Design the part that holds a six-pin connector insert on the tail of an inspection head and keeps the loose coupling sleeve from falling off. Distances run from the end face of the tail's neck.

- The neck has an M16 x 0.5 male thread over its first 3.3 mm, with a 0.4 mm chamfer at its end.
- The insert's flange, 14.6 mm across and 1.2 mm thick, sits on the neck's end. Its 12 mm body points outward, towards the pole.
- The sleeve surrounds the neck. Its lip, bored to 16.2 mm, faces outward 3.3 mm behind the datum and must stay free to turn. Its M20 x 1 thread leaves 18.9 mm clear.
- The pole's end seats on this part, 2.2 mm in front of the datum.
- A push on the head bends this joint with 8.2 N m.
- It is fitted by hand from the pole's side, and gets wet when uncoupled.
- 200 a year.

One ring nut can do all three jobs: clamp the flange, retain the sleeve and give the pole a seat. It is turned from 6061-T6 and anodised.

A 1 mm lip with a 12.2 mm bore passes the insert's body and bears on its flange. Behind it the M16 x 0.5 thread runs back until 0.1 mm short of the sleeve's lip, so the sleeve turns freely but can't pass: the nut is 18.4 mm across and the lip's bore 16.2 mm. That diameter also clears the sleeve's own thread.

A 16.2 mm relief, 1.3 mm wide, ends the thread before the lip. About 2.8 mm of thread stays engaged. The bending puts 8,170 / (π x 8²) = 41 N on each millimetre of its edge, or 15 MPa over that length.

Only the front face can be reached, so a slot 1.6 mm wide and 0.6 mm deep crosses it for a face spanner. It leaves 0.4 mm of the lip.

The model, in FreeCAD:

```python
"""Connector nut.

z runs from the sleeve's open end towards the head; the neck's end face lies at z = 9.7.
"""

import math
import FreeCAD as App
import Part
from FreeCAD import Vector

SLOT_W = 1.6
SLOT_DEEP = 0.6
NECK_THREAD = 16
INSERT_D = 12
INSERT_FLANGE = 8.5
TAIL_NUT_R, TAIL_NUT_FOOT, TAIL_NUT_TOP = 9.2, 7.5, 12.9
TAIL_NUT_RELIEF = (NECK_THREAD + 0.2, INSERT_FLANGE, 1.3)
TAIL_NUT_OUT = [(TAIL_NUT_R, TAIL_NUT_FOOT, 0.3), (TAIL_NUT_R, TAIL_NUT_TOP, 0.3)]
TAIL_NUT_IN = [(INSERT_D / 2 + 0.1, TAIL_NUT_FOOT, 0.2), (INSERT_D / 2 + 0.1, INSERT_FLANGE, 0.2), (NECK_THREAD / 2, INSERT_FLANGE), (NECK_THREAD / 2, TAIL_NUT_TOP, 0.1)]


def chamfered(points):
    """The corners of a closed outline, with those that name a chamfer cut off."""
    corners = []
    for before, corner, after in zip([points[-1], *points], points, [*points[1:], points[0]]):
        if len(corner) == 2 or not corner[2]:
            corners.append(corner[:2])
            continue
        for other in (before, after):
            share = corner[2] / math.dist(corner[:2], other[:2])
            corners.append(tuple(a + (b - a) * share for a, b in zip(corner[:2], other[:2])))
    return corners


def half_section(outer, inner):
    points = [Vector(x, 0, z) for x, z in chamfered([*outer, *inner[::-1]])]
    return Part.Face(Part.makePolygon([*points, points[0]]))


def spanner_slots(z, outside):
    length = outside + 1
    return Part.makeBox(length, SLOT_W, SLOT_DEEP, Vector(-length / 2, -SLOT_W / 2, z))


nut = half_section(TAIL_NUT_OUT, TAIL_NUT_IN).revolve(Vector(0, 0, 0), Vector(0, 0, 1), 360)

d, start, width = TAIL_NUT_RELIEF
nut = nut.cut(Part.makeCylinder(d / 2, width, Vector(0, 0, start)))
nut = nut.cut(spanner_slots(TAIL_NUT_FOOT, 2 * TAIL_NUT_R))

result = nut.removeSplitter()
Part.show(result)
```
